This insulating body carries four contact clips into a live busbar at 690 V insulation and pulls them off again, about 6 N each. From the busbar's face, the bars are 3 mm thick and start 1.5 mm in, 12 mm apart in height, in rows open 11 mm high between 1 mm ribs. The clips step 8 mm sideways from row to row. Each is 5 mm wide and 10.2 mm high, with its flat base 11.5 mm in front of the face, jaws reaching 7.5 mm behind it, a flat ear on one side and on the other a flat tail for a lead 4.2 mm thick. The four leads leave upwards, 9 mm apart. A cover closes the front, 25 mm before the face, and is welded on. The body may be 45 mm wide, can shift 0.6 mm in height to find the bars, and is needed 8,000 times a year.

Heat from the clips, the weld and 690 V point to flame-retardant PA6 with 30 % glass. Everything opens either to the front or to the busbar, so a plain two-part mould makes it: the core forms lanes and pockets, the cavity the noses. At the other towers' height the lowest clip's tower, between box and nose, would start 0.2 below the box's tapered underside and lock in the cavity. So its underside is 0.3 higher; a wall of 1.0 remains.

The box is 39.6 wide. Because the clips step sideways, each lead has its own lane, up past the poles above it, with 1 mm barriers between lanes. The clip's ear and tail rest on the floor, which draws it off the bar.

Each clip's jaws stand in a nose 7.8 x 9.9, leaving 0.55 above and below in the 11 opening. The nose is slotted for the bar: 5.6 high at the tip, 3.6 inside. The flare catches a bar 1.3 off centre, more than the 0.6 shift, and the narrow part keeps the jaws centred. Notches in the top wall, open to the front, take the leads.

The model, in CadQuery:

```python
"""Plug housing, z up and y towards the busbar: its face is at y = 33.5, the middle of its four rows at z = -53.8."""

import cadquery as cq

HEIGHT = 190
OMEGA_H, BUS_Y, BUS_PITCH, BUS_T = 75, 33.5, 12, 3
HOOK_Z = 174
WALL = 1.2
CORNER = 0.5
DRAFT = 0.6
SHUT_OFF = 3
PLUG_FLOAT = 0.6  # it finds the bars' height within this play
LEAD_PITCH = 9
LEAD_D = 4.2
LEAD_Y = 18
LEAD_X = [-11.5 + k * LEAD_PITCH for k in range(4)]
POLE_PITCH, BUS_Z = 8, HOOK_Z - OMEGA_H / 2 - PLUG_FLOAT / 2 - HEIGHT
POLES = [(-13.5 + k * POLE_PITCH, BUS_Z - (k - 1.5) * BUS_PITCH) for k in range(4)]  # N, L1, L2, L3
PLUG_W, PLUG_Z = 39.6, (-79, -7.2)
COVER_Y, FLOOR_Y, SHOULDER_Y, TIP_Y, WELD_RIDGE = 7, 22, BUS_Y - 0.5, 41.5, 0.3
COVER_BACK = COVER_Y + WALL
RIM_Y = COVER_BACK + WELD_RIDGE
BARRIER, LANE_LEFT, LANE_RIGHT, LANE_TOP = 1, -18.1, 7.8, PLUG_Z[1] - 1.7  # the right side is taken from the pole
POCKET_W, POCKET_H = 6, BUS_PITCH - BARRIER
NOSE_W, NOSE_H, NOSE_WALL, MOUTH_H, MOUTH_Y = 7.8, 9.9, 1, BUS_T + 0.6, BUS_Y + 0.5


def pad(x, z, y, draft=DRAFT, radius=0):
    """A rectangle over the spans x and z, extruded with draft from y[0] to y[1]."""
    outline = cq.Sketch().rect(z[1] - z[0], x[1] - x[0])
    if radius:
        outline = outline.vertices().fillet(radius).reset()
    return (
        cq.Workplane("ZX", origin=(sum(x) / 2, y[0], sum(z) / 2))
        .placeSketch(outline)
        .extrude(y[1] - y[0], taper=draft)
    )


def span(middle, size):
    return middle - size / 2, middle + size / 2


def lane(pole):
    """A pole's room: down beside the poles before it, then across beneath them"""
    x, z = POLES[pole]
    left, right, bottom, top = LANE_LEFT, x + LANE_RIGHT, z - POCKET_H / 2, LANE_TOP
    side, roof = x + LANE_RIGHT - POLE_PITCH + BARRIER, z + POCKET_H / 2
    points = [
        (bottom, left),
        *([(roof, left), (roof, side), (top, side)] if pole else [(top, left)]),
        (top, right),
        (bottom, right),
        (bottom, left),
    ]
    room = cq.Sketch().polygon(points).vertices().fillet(CORNER).reset()
    return (
        cq.Workplane("ZX", origin=(0, RIM_Y, 0))
        .placeSketch(room)
        .extrude(FLOOR_Y - RIM_Y, taper=DRAFT)
    )


def housing_outside():
    """The plug's box, and for each pole a tower up to the busbar's face and a nose that enters the outlet"""
    outside = pad(span(0, PLUG_W), PLUG_Z, (RIM_Y, FLOOR_Y + WALL), SHUT_OFF)
    for x, z in POLES:
        # The lowest tower stays above the box's tapered underside, or it would lock in the cavity
        underside = max(z - POCKET_H / 2 - WALL, PLUG_Z[0] + 0.8)
        outside = outside.union(
            pad(span(x, NOSE_W + 1), (underside, z + POCKET_H / 2 + WALL), (FLOOR_Y, SHOULDER_Y), radius=CORNER)
        ).union(
            pad(span(x, NOSE_W), span(z, NOSE_H), (SHOULDER_Y, TIP_Y), radius=CORNER + NOSE_WALL)
        )
    outside = outside.faces(">Y").edges().chamfer(0.4)
    for x, z in POLES:
        outside = outside.cut(
            pad(span(x, NOSE_W - 2 * NOSE_WALL), span(z, NOSE_H - 2 * NOSE_WALL), (SHOULDER_Y - WALL, TIP_Y),
                -DRAFT, CORNER)
        )
    # The flared mouths ride on the bars before a jaw can reach its wall
    half = [(MOUTH_Y, MOUTH_H / 2), (TIP_Y - 2, MOUTH_H / 2 + 0.06), (TIP_Y, MOUTH_H / 2 + 1)]
    for _, z in POLES:
        mouth = (
            cq.Workplane("YZ")
            .polyline([(y, z - h) for y, h in half] + [(y, z + h) for y, h in reversed(half)])
            .close()
            .extrude(PLUG_W / 2, both=True)
        )
        outside = outside.cut(mouth)
    return outside


housing = housing_outside()
for pole, (x, z) in enumerate(POLES):  # a lane for each lead and a pocket for its clip
    housing = housing.cut(lane(pole))
    housing = housing.cut(pad(span(x, POCKET_W), span(z, POCKET_H), (RIM_Y, SHOULDER_Y - WALL)))

# Notches grip the leads
notches = (
    cq.Sketch()
    .push([(x, LEAD_Y) for x in LEAD_X])
    .circle(LEAD_D / 2)
    .reset()
    .push([(x, (LEAD_Y + RIM_Y) / 2) for x in LEAD_X])
    .trapezoid(LEAD_D + 0.2, LEAD_Y - RIM_Y, 90 - DRAFT)
    .reset()
    .clean()
)
housing = housing.cut(
    cq.Workplane("XY", origin=(0, 0, PLUG_Z[1])).placeSketch(notches).extrude(-2.5)
)

result = housing
```
